- Smooth outer cover round the pressure hull of an underwater vehicle; the gap floods. 20 a year, sea water, -10 to 40 °C.
- Datum: hull axis; y runs aft, angles from port, 90° up. Nose ends at y = -0.5, tail's 200 mm outside starts at 1200.5.
- It slides over 194 mm lands on two caps and a mid ring.
- Ring: M3 threads at y = 490 and 586, at 30, 150 and 270°.
- Caps, y = 14 and 1062: 7.6 mm screw heads at 30 and 150°, 12 mm sleeves at 210, 270 and 330°.
- Cord pockets to reach with pliers: y = 20 at 79°, y = 1056 at 101°.
- On top: mast foot 20 × 128 at y = 538. At 125°: 22 mm anodes at 505 and 571, 24 mm vent at 538.
- Lamp pods, 236 and 304°: 12 mm feet at 484 and 592; 24 mm receptacles at 562, 233 and 307°.
- Tail: 132 mm tunnel mouth below, y = 1152; hatch 124 wide from y = 1072.
- It should add almost no weight in water.

The cover carries no pressure, so weight in water and heat growth decide. ABS is barely denser than the sea, and extruded tube of 200 × 2.5 mm needs only sawing, milled openings, drilled holes and paint. Its 195 mm bore leaves 0.5 mm a side over the lands.

ABS grows more than the metal hull, so only the ring's six countersunk holes hold it. At the caps it slides: 10 mm holes for the 7.6 mm heads and 15 mm round the sleeves. It runs from y = 2 to 1199. At 40 °C the longer end grows about 1.1 mm into the 1.5 mm left before the tail.

Each cord pocket gets a 22 mm window, so the hull opens with the skin on. The mast's slot is 25 × 133 mm. The hatch opening leaves 1.5 mm all round and runs out at the aft edge; the tunnel's cut-out is 136 mm. A 12 mm hole above each tube lets a hose rinse the gap, and a 4 mm hole below drains it.

CAD program (build123d, mm):

```python
"""Hull skin."""

from collections import namedtuple
from math import atan2, cos, degrees, radians, sin
from build123d import *

SKIN_R, SKIN_WALL = 100, 2.5  # extruded tube; with its wall 0.4 over size it still passes the lands
SKIN_FROM, SKIN_TO = 2, 1199
SKIN_MOUTH_R = 68  # cut-out under the tail tunnel
SKIN_PLAY = 1.5  # round the tail's hatch
SKIN_SCREWS = (30, 150)  # degrees round the hull from port, at both caps
RING_SCREWS = (30, 150, 270)
SADDLE_SCREWS = (210, 270, 330)
SLIDE_D, SLEEVE_CLEAR_D = 10, 15  # the skin is fast to the ring; as it warms it slips past the caps' screws and the saddles' sleeves
RINSE_D, RINSE_AT, DRAIN_D, DRAIN_AT = 12, 60, 4, 52  # a hose rinses the gap round each tube, in at the top and out below
CORD_WINDOW_D, CORD_WINDOW_BACK = 22, 4  # over each cap's cord, so that the hull opens at both ends with the skin on
TUBE_FROM = 30
TUBE_L = 444
RING_L = 128
MID = TUBE_FROM + TUBE_L + RING_L / 2
CORD_AT = 7
CORD_W = 3.2
CORD_MID = CORD_AT + CORD_W / 2
FEED_FLOOR, FEED_FROM, FEED_TURN_X, FEED_BEND_R, FEED_ANGLE, FEED_RUN = 88, -18, -10, 30, 50, 10  # the cord leaves under the tube's lip, by a channel in the spigot
CAP_SCREW_AT = 16
RING_SCREW_AT = 48  # each way from the middle
RING_FLAT = 95.8
SPOT_D = 25
VENT_ANGLE, VENT_Y = 125, 538
RING_ANODE_YS = (505, 571)  # beside the vent, where they are seen, rinsed and changed from outside
TAIL_TUNNEL_Y = 1152
HATCH_HALF_W = 62
HATCH_FROM = 1072
HATCH_TO = 1270
HATCH_CORNER_R = 12
Loop = namedtuple("Loop", "width base top ys gap screws foot")  # ys: front toe, top corners, aft toe
MAST_FLANGE = 6
MAST_LOOP = Loop(20, RING_FLAT + MAST_FLANGE, 200, (475, 510, 580, 601), (524, 566), (516, 574), 17)
INSIDE_R = 5
POD_ANGLE, POD_PORT_Y = -53, 562  # the lamp's receptacle
POD_FOOT_ANGLE = -56
POD_SCREWS = (484, 592)
POD_FOOT_D = 12
CLEAR = {3: 3.4, 3.5: 4, 4: 4.5, 4.2: 4.7, 5: 5.5, 6: 6.6}
SUNK_HEAD = {3: 6.72, 4: 8.96, 6: 13.44}  # ISO 10642


def radial(angle, y, r):
    """On the hull at that angle from port, z pointing outward and x aft."""
    out = Vector(cos(radians(angle)), 0, sin(radians(angle)))
    return Plane(out * r + Vector(0, y, 0), (0, 1, 0), out)


def aftward(y, x=0, z=0):
    return Plane((x, y, z), (-1, 0, 0), (0, 1, 0))


def both_sides(plane):
    """A plane on the port side, and its twin to starboard."""
    flip = lambda v: (-v.X, v.Y, v.Z)
    return [plane, Plane(flip(plane.origin), flip(plane.x_dir), flip(plane.z_dir))]


TOP = (Align.CENTER, Align.CENTER, Align.MAX)


def turned(profile):
    """A solid about z from (radius, z) corners."""
    with BuildPart() as part:
        with BuildSketch(Plane.XZ):
            with BuildLine():
                Polyline(profile, close=True)
            make_face()
        revolve(axis=Axis.Z)
    return part.part


def sunk_hole(d, depth):
    head = SUNK_HEAD[d] / 2
    return turned([(0, 1), (head + 1, 1), (CLEAR[d] / 2, CLEAR[d] / 2 - head), (CLEAR[d] / 2, -depth), (0, -depth)])


def feed_corners(y):
    """The cord's channel at that height, with z outward from the tube's end: its start, both ends of its bend, and its end."""
    turn, bend = radians(FEED_ANGLE), Vector(FEED_TURN_X, y, -CORD_MID)
    out = bend + Vector(sin(turn), 0, 1 - cos(turn)) * FEED_BEND_R
    return [Vector(FEED_FROM, y, -CORD_MID), bend, out, out + Vector(cos(turn), 0, sin(turn)) * FEED_RUN]


GRIP = feed_corners(FEED_FLOOR)[-1]
POD_ANGLES = (POD_ANGLE, 180 - POD_ANGLE)
CAP_SCREW_YS = (TUBE_FROM - CAP_SCREW_AT, 2 * MID - TUBE_FROM + CAP_SCREW_AT)


def skin_holes():
    """Countersunk holes, and plain ones with their diameters."""
    sunk = [radial(a, MID + z, SKIN_R) for z in (-RING_SCREW_AT, RING_SCREW_AT) for a in RING_SCREWS]
    plain = [(radial(a, y, SKIN_R), d) for y in CAP_SCREW_YS for angles, d in ((SKIN_SCREWS, SLIDE_D), (SADDLE_SCREWS, SLEEVE_CLEAR_D)) for a in angles]
    plain += [(radial(a, MID + side * (MID - TUBE_FROM - at), SKIN_R), d) for side in (1, -1) for a, at, d in ((90, RINSE_AT, RINSE_D), (270, DRAIN_AT, DRAIN_D))]
    plain += [(at, POD_FOOT_D + 1) for y in POD_SCREWS for at in both_sides(radial(POD_FOOT_ANGLE, y, SKIN_R))]
    plain += [(radial(a, POD_PORT_Y, SKIN_R), SPOT_D) for a in POD_ANGLES] + [(radial(VENT_ANGLE, y, SKIN_R), SPOT_D) for y in (VENT_Y, *RING_ANODE_YS)]
    lean, reach = degrees(atan2(GRIP.X, SKIN_R)), MID - TUBE_FROM + GRIP.Z - CORD_WINDOW_BACK
    return sunk, plain + [(radial(90 + side * lean, MID + side * reach, SKIN_R), CORD_WINDOW_D) for side in (1, -1)]


def hatch_outline(play):
    with BuildSketch() as outline:
        with Locations((0, (HATCH_FROM + HATCH_TO) / 2)):
            RectangleRounded(2 * (HATCH_HALF_W + play), HATCH_TO - HATCH_FROM + 2 * play, HATCH_CORNER_R + play)
    return outline.sketch


def skin_slot():
    """Opening for the mast's flange."""
    with BuildSketch() as slot:
        with Locations((0, MID)):
            RectangleRounded(MAST_LOOP.width + 5, RING_L + 5, INSIDE_R)
    return slot.sketch


sunk, plain = skin_holes()
with BuildPart() as skin:
    with BuildSketch(aftward(SKIN_FROM)):
        Circle(SKIN_R)
        Circle(SKIN_R - SKIN_WALL, mode=Mode.SUBTRACT)
    extrude(amount=SKIN_TO - SKIN_FROM)
    with Locations((0, TAIL_TUNNEL_Y)):
        Cylinder(SKIN_MOUTH_R, 2 * SKIN_R, align=TOP, mode=Mode.SUBTRACT)
    extrude(hatch_outline(SKIN_PLAY), amount=2 * SKIN_R, mode=Mode.SUBTRACT)
    extrude(skin_slot(), amount=2 * SKIN_R, mode=Mode.SUBTRACT)
    add([at * sunk_hole(3, 2 * SKIN_WALL) for at in sunk], mode=Mode.SUBTRACT)
    for at, d in plain:
        with Locations(at):
            Cylinder(d / 2, 4 * SKIN_WALL, mode=Mode.SUBTRACT)

result = skin.part
```
